- Closes the room in each cheek of a camera fork. One room holds a belt drive, the other wires; the same piece must fit both.
- Datum: tilt axis, the fork's centreline and the cheek's flat face.
- The room reaches from 13 mm ahead of the axis to 64 mm behind it, 14.5 mm to each side. A cord seal lies in the cheek's face, up to 3.2 mm outside the room.
- M2.5 threads in the cheek: 3 mm ahead and 27 mm behind, at ±20.5; 69 mm behind, at ±16.5.
- The pulley stands 4.2 mm above the face.
- The fork rolls about an axis 31.5 mm below the face. From 68 mm behind the tilt axis it turns inside a fixed ring of 42.5 mm radius; a wall stands 74 mm behind.
- The cheek ends 30 mm ahead.
- 10 m of water. Yearly: 300.

The fixed ring decides the section. I mill the cover from 6061 flat bar, 50 mm wide and 6 mm high. With square edges its corners would lie √(25² + 37.5²) = 45 mm from the roll axis and hit the ring. Facets of 30 degrees along both sides bring them to 41.8 mm.

A pocket 4.5 mm deep leaves 0.3 mm over the pulley and a 1.5 mm roof. At 10 m the roof sees 0.5 × 0.1 × 29² / 1.5² = 19 MPa and sinks by about 0.01 mm, so it doesn't touch. Round the pocket the underside stays flat for the cord seal.

Six M2.5 screws sit in counterbores 2.8 mm deep. The rear pair's heads stay 41.7 mm from the roll axis and so pass the ring. The nose narrows and slopes down at 18 degrees. The outline is symmetrical, so one piece fits both cheeks.

The part in CadQuery (millimetres):

```python
"""Cheek cover. x runs to the rear, with the tilt axis at -320; z counts from the roll axis, with the cheek's face at 31.5."""

import math
import cadquery as cq

SIDES = (-1, 1)
CLEAR = {1.6: 1.8, 2: 2.4, 2.5: 2.9, 3: 3.4, 4: 4.5, 5: 5.5, 6: 6.6}
FORK_X = (-350, -247)
CHEEK_Z = 31.5
CAP_Z = 37.5
CHEEK_ROOM = (-333, -256, -14.5, 14.5)
CREASE_X, NOSE_SLOPE, FACET_Y, FACET_SLOPE = -334, 18, (18, 26), 30
CHEEK_SCREWS = [(x, s * y) for x, y in ((-323, 20.5), (-293, 20.5), (-251, 16.5)) for s in SIDES]

nose, back = FORK_X[0] + 2, FORK_X[1]
side = [(back, 25), (CREASE_X - 2, 25), (nose, 15.5)]

part = (
    cq.Workplane("XY", origin=(0, 0, CHEEK_Z))
    .polyline(side + [(x, -y) for x, y in reversed(side)])
    .close()
    .extrude(CAP_Z - CHEEK_Z)
    .edges("|Z and <X")
    .fillet(3)
)

facet_z = CAP_Z - (FACET_Y[1] - FACET_Y[0]) * math.tan(math.radians(FACET_SLOPE))
for s in SIDES:
    facet = (
        cq.Workplane("YZ", origin=(nose, 0, 0))
        .polyline([(s * FACET_Y[0], CAP_Z), (s * FACET_Y[1], CAP_Z), (s * FACET_Y[1], facet_z)])
        .close()
        .extrude(back - nose)
    )
    part = part.cut(facet)

nose_z = CAP_Z - (CREASE_X - nose) * math.tan(math.radians(NOSE_SLOPE))
nose_facet = (
    cq.Workplane("XZ")
    .polyline([(CREASE_X, CAP_Z), (nose, CAP_Z), (nose, nose_z)])
    .close()
    .extrude(26, both=True)
)
part = part.cut(nose_facet)

x0, x1, y0, y1 = CHEEK_ROOM
room = (
    cq.Workplane("XY", origin=((x0 + x1) / 2, (y0 + y1) / 2, CHEEK_Z))
    .rect(x1 - x0, y1 - y0)
    .extrude(CAP_Z - 1.5 - CHEEK_Z)
    .edges("|Z")
    .fillet(7)
)
part = part.cut(room)

result = (
    part.copyWorkplane(cq.Workplane("XY", origin=(0, 0, CAP_Z)))
    .pushPoints(CHEEK_SCREWS)
    .cboreHole(CLEAR[2.5], 5, 2.8)
)
```
